- Cross-piece from which a lifting head hangs and swings in a fork. Datum: the swing axis, at mid-fork.
- The fork's bush flanges are 101 mm apart.
- On each side a shoulder screw, with an M12 thread 18 mm long, enters along the swing axis.
- The head's 56 mm tube passes through the middle, square to the axis, and is welded in.
- Swing: 55° each way. The stops are two 10 mm pins in the fork, 26.15 mm from the axis on the fork's centre line, standing 6 mm in from the bush flanges.
- Hanging load: 63 kg, with jerks by hand.
- Dry, dusty hall.
- 150 a year.

The stop pins settle the thickness. At 55° a pin's centre is 26.15 × cos 55° = 15 mm above the swing axis, so its edge touches a surface 10 mm up: a plate 20 mm thick, with the axis in its middle. The contact lies 21.4 mm along the plate, so the ends are 46 mm wide, or 23 mm to each side.

The same 20 mm leave 4 mm of steel above and below an M12 thread tapped into the edge. There are 22 mm between the end face and the tube's hole, enough for the 18 mm thread.

Length is 100 mm, half a millimetre clear of each bush flange. The middle widens to 80 mm, which keeps 12 mm beside the tube. Half the load on each screw bends that section with about 12 MPa.

It is laser-cut from S355 plate, which welds well to the tube, and then drilled and tapped from both ends.

The model, in FreeCAD:

```python
"""Yoke. z = 0 is the plate's lower face; the swing axis runs along y, 10 mm above it."""

import FreeCAD as App
import Part
from FreeCAD import Vector

YOKE_T, YOKE_HALF, YOKE_END = 20, 50, 46
TOOL_TUBE_D = 56
WELD_GAP = 0.3  # on the diameter, where a round piece is welded into a hole

side = [(YOKE_END / 2, -YOKE_HALF), (40, -14), (40, 14), (YOKE_END / 2, YOKE_HALF)]
corners = [Vector(x, y, 0) for x, y in side + [(-x, y) for x, y in reversed(side)]]
yoke = Part.Face(Part.makePolygon(corners + corners[:1])).extrude(Vector(0, 0, YOKE_T))

side_corners = [
    e
    for e in yoke.Edges
    if abs(abs(e.CenterOfMass.x) - 40) < 0.001 and abs(abs(e.CenterOfMass.y) - 14) < 0.001
]
yoke = yoke.makeFillet(20, side_corners)

yoke = yoke.cut(Part.makeCylinder((TOOL_TUBE_D + WELD_GAP) / 2, YOKE_T))
for way in (-1, 1):
    yoke = yoke.cut(
        Part.makeCylinder(
            12 / 2, YOKE_HALF - 20, Vector(0, way * YOKE_HALF, YOKE_T / 2), Vector(0, -way, 0)
        )
    )  # M12

result = yoke
Part.show(result)
```
